The power module of a seabed drilling rig has four open sides, through which its thrusters draw water and its units are reached. Each side needs a wall piece that joins the steel floor to the roof and carries a removable guard. From the guard's centre, the floor lies 421 mm down and the roof 436 mm up, and the module's side is 1,270 mm long, before its corners are rounded to 30 mm. The panels that close the module's corners leave 1,258 mm between them for the wall. The guard measures 1,230 by 770 mm and is held by eight M6 screws, at 603 mm across with 240 mm up or down, and at 330 mm across with 373 mm up or down. When the rig is lifted, each wall takes about 8 kN of pull. Twenty a year.

Water and hands need the opening, so the wall shrinks to a border. It is laser-cut in one piece from 8 mm S355, 1,256 by 857 mm, and welded to floor and roof.

The opening is 1,178 by 722 mm. That leaves 39 mm at the sides, 60 mm below and 75 mm above, and the guard's outline overlaps the edge by 24 mm or more, except at its notch for the cameras. Corners of 15 mm radius avoid a sharp notch in a plate that is pulled.

The lifting load passes through the two side strips. Beside their screw holes it gives 8,000 / (2 x 33 x 8) = 15 MPa. The M6 threads are tapped straight into the plate, whose 8 mm give 1.3 diameters, so no nuts have to be reached from inside.

CAD program (OpenSCAD, mm):

```openscad
// Window frame.

$fn = 96;

POD_Z = 3580;
ROOF_TOP = 4445;
ROOF_T = 8;
ROOF_UNDER = ROOF_TOP - ROOF_T;
POD_H = ROOF_UNDER - POD_Z;
WINDOW_W = 1256;
WINDOW_T = 8;
WINDOW_Y = 421;
GUARD = [1230, 770];
GUARD_BORDER = 24;
GUARD_BOLTS = [for (s = [-1, 1], t = [-1, 1], p = [[603, 240], [330, 373]]) [s * p[0], t * p[1]]];

// Round holes, as a 2D cutter.
module holes(points, d) {
    for (p = points)
        translate(p) circle(d = d);
}

module rounded_rectangle(w, h, r) {
    offset(r = r) square([w - 2 * r, h - 2 * r], center = true);
}

module frame() {
    linear_extrude(height = WINDOW_T)
        difference() {
            translate([-WINDOW_W / 2, -WINDOW_Y]) square([WINDOW_W, POD_H]);
            rounded_rectangle(GUARD[0] - 2 * GUARD_BORDER - 4, GUARD[1] - 2 * GUARD_BORDER, 15);
            holes(GUARD_BOLTS, 6);
        }
}

frame();
```
